The elbow of a manipulator's arm hangs on two pivots, one 200 mm under the other, and this is one of its two upright sides, which stand 140 mm apart inside. From the upper pivot as datum, that pivot has a housing 96 mm square with an 80 mm pilot and four M8 on a 74 mm square; the lower one's is round, 108 mm across, with the same pilot and four M6 on a 94 mm circle; and two level plates that carry the forearm's bearing meet the side from 55 to 115 mm forward, 69 to 75 mm above and 144 to 150 mm below. Each side takes 3.8 kN fore and aft at either pivot and 6.5 kN up or down at the upper one; 120 a year.

The piece ties two pivots and two level plates together, and its outline follows them. The upper part is 180 mm wide and ends flush with the outer faces of the level plates. Below, only the round housing remains, so the plate narrows to a lobe of 56 mm radius, 2 mm more than the housing.

That lobe hangs 50 mm below the lower level plate. There 3.8 kN bends a section 112 mm wide and 8 mm thick at 11 MPa. The 8 mm thickness also gives the M8 screws a full diameter of thread.

It is laser cut from S355. The two 80 mm bores for the housings' pilots are finished after welding, the second plate about the axes of the first, because both pins must run true through two plates. The tapped holes are also finished then. The inner corner at the lobe has an 8 mm radius to spare it a notch, and the rims are chamfered by 0.5 mm.

CAD program (build123d, mm):

```python
"""Elbow plate."""

from math import cos, radians, sin
from build123d import *

PIVOT_GAP = 200
LINK = 1500
EDGE = 0.5
HOUSING_SCREWS = 74
HOUSING_PILOT = 80
FORK_PCD = 94
PLATE_T = 8
PLATE_FRONT = -115
PLATE_BACK = 65
PLATE_UP = 75
PLATE_DOWN = 150
LOBE = 56
SIDES = (-1, 1)


def circle_of(pcd, count, first=0):
    return [(pcd / 2 * cos(radians(first + 360 * k / count)), pcd / 2 * sin(radians(first + 360 * k / count))) for k in range(count)]


def square_of(wide, high=None, x=0, y=0):
    return [(x + a * wide / 2, y + b * (high or wide) / 2) for a in SIDES for b in SIDES]


def rim(part, *faces):
    """The edges round a plate's underside (0) or top (-1)."""
    return [edge for k in faces for edge in part.faces().filter_by(Plane.XY).sort_by(Axis.Z)[k].outer_wire().edges()]


def holes(places, d):
    """Through holes along z."""
    with Locations(*places):
        Cylinder(d / 2, 2 * LINK, mode=Mode.SUBTRACT)


FORK_SCREWS = circle_of(FORK_PCD, 4, 45)
PLATE_BORES = [(0, 0), (0, -PIVOT_GAP)]
PLATE_FORK_SCREWS = [(x, y - PIVOT_GAP) for x, y in FORK_SCREWS]

with BuildPart() as part:
    with BuildSketch() as outline:
        with BuildLine():
            Polyline((LOBE, -PIVOT_GAP), (PLATE_BACK, -PLATE_DOWN), (PLATE_BACK, PLATE_UP), (PLATE_FRONT, PLATE_UP), (PLATE_FRONT, -PLATE_DOWN), (-LOBE, -PLATE_DOWN), (-LOBE, -PIVOT_GAP))
            CenterArc((0, -PIVOT_GAP), LOBE, 180, 180)
        make_face()
        fillet(outline.vertices().filter_by(lambda v: abs(v.X + LOBE) + abs(v.Y + PLATE_DOWN) < 1 or abs(v.X - PLATE_BACK) + abs(v.Y - PLATE_UP) < 1), PLATE_T)
    extrude(amount=PLATE_T)
    chamfer(rim(part, 0, -1), EDGE)
    holes(PLATE_BORES, HOUSING_PILOT)
    holes(square_of(HOUSING_SCREWS), 8)
    holes(PLATE_FORK_SCREWS, 6)

result = part.part
```
